- Insulates the live parts under a quadcopter's circuit board from the frame plate, should a crash push the board down on its soft mounts.
- Datum: centre of the plate's upper face, with axes along the board's edges.
- Board: 32 mm square, its underside 3.8 mm above the plate, with live parts on it.
- Four motor sockets hang 3.4 mm below the board's edges; their inner ends lie 10.5 mm from the centre.
- The plate has a square window with 11.3 mm sides at the centre, which should stay open for cooling air.
- Two slots in the plate, 7 x 3.4 mm, lie across one diagonal of the board, 12 mm to each side of the centre. The battery cage closes them from below, so they needn't stay open.
- It must stay put without screws, and weigh next to nothing.
- 3,000 a year.

The pad has to insulate, give way and weigh little: self-adhesive foam does all three, and sticks to the plate by itself.

Its outline follows from what surrounds it. At 20 mm square it stays 0.5 mm inside the sockets. A 12 mm square window clears the opening in the plate by about 0.35 mm a side and leaves it open. That leaves a frame 4 mm wide. Two of its corners reach over the slots in the plate, where about a tenth of the sticky face has no hold; the rest keeps the pad in place.

The foam is 2.5 mm thick. This leaves 1.3 mm under the bare board for its parts and for the small movements of its mounts; the room over the tallest part has to be checked on a populated board.

The pad doesn't cushion the sockets. They end 0.4 mm above the plate, outside the pad, so in a crash they strike it first and their solder joints take the blow. Their nylon housings insulate them, and hold parts beyond the pad off the plate if these hang less than 3.4 mm. A part 1.3 mm high over the foam then still hangs 3.8 - 0.4 - 1.3 = 2.1 mm above the plate; the foam guards it if the board bends or a socket breaks.

A flat shape with 2 mm corner radii suits a steel-rule die, which cuts it from strip in one stroke.

CAD program (build123d, mm):

```python
"""Board pad."""

from build123d import *

PAD_W, PAD_WINDOW, PAD_T, PAD_R = 20, 12, 2.5, 2  # foam that insulates the board's parts from the plate, should a knock press them down

with BuildPart() as pad:
    with BuildSketch():
        RectangleRounded(PAD_W, PAD_W, PAD_R)
        RectangleRounded(PAD_WINDOW, PAD_WINDOW, PAD_R, mode=Mode.SUBTRACT)
    extrude(amount=PAD_T)

result = pad.part
```
